Each vessel lid of our tester is a shallow acrylic shell, open at the top, with a ring of LEDs about 13 mm above it. Design the sheet that closes the lid and spreads the light evenly into its two windows; 1,440 a year.

The lid has a seat 112.6 mm across, 1.5 mm below its rim, and the sheet may not stand above the rim. Positions are from the lid's centre. Three screw bosses, 10.4 mm across, rise through the sheet at a radius of 35 mm, at 90°, 230° and 310°. A loose tube of 19 mm passes at 39 mm, at 270°. A 9.5 mm shaft turns in the centre, and the sheet must keep a loose 20 mm washer beneath it from coming out. Under the sheet, walls round the windows, the washer and the tube end level with the seat. Warm vapour rises from below, and the lid gets wiped.

The sheet has to spread light and also seal the lid's hollow against vapour. Opal acrylic does the first. Being the lid's own material, it can be solvent-cemented to the seat and to the walls round the windows, the washer and the tube, with no difference in growth to crack the joint.

I take 1.5 mm sheet, which ends flush with the rim. The disc is 112 mm across, 0.3 mm clear all round, so that it drops in without force. The three boss holes are 10.8 mm, which leaves 0.2 mm round each boss and centres the disc while the cement sets. These three gaps open into the hollow, and thin solvent doesn't fill them, so each is closed with a bead of thickened acrylic cement. The tube's hole is 20 mm, so the tube still lifts out freely. In the centre, 12 mm clears the turning shaft by 1.25 mm and still holds the 20 mm washer in.

The part is flat, so it is laser cut in one pass and needs no tool. It is annealed before cementing, since solvent crazes fresh laser-cut edges.

The part in CadQuery (millimetres):

```python
"""Diffuser."""

import math
import cadquery as cq

LID_SCREW_R = 35
SAMPLE_AT, SAMPLE_BORE = (0, -39), 16  # the loose tube's place and bore
TUBE_WALL = 1.5
TUBE_D = SAMPLE_BORE + 2 * TUBE_WALL
DIFFUSER_D = 112
DIFFUSER_T = 1.5


def polar(radius, angle):
    return radius * math.cos(math.radians(angle)), radius * math.sin(math.radians(angle))


LID_SCREWS = [polar(LID_SCREW_R, a) for a in (90, 230, 310)]

result = (
    cq.Workplane("XY")
    .circle(DIFFUSER_D / 2)
    .circle(6)
    .pushPoints(LID_SCREWS)
    .circle(5.4)
    .pushPoints([SAMPLE_AT])
    .circle(TUBE_D / 2 + 0.5)
    .extrude(DIFFUSER_T)
)
```
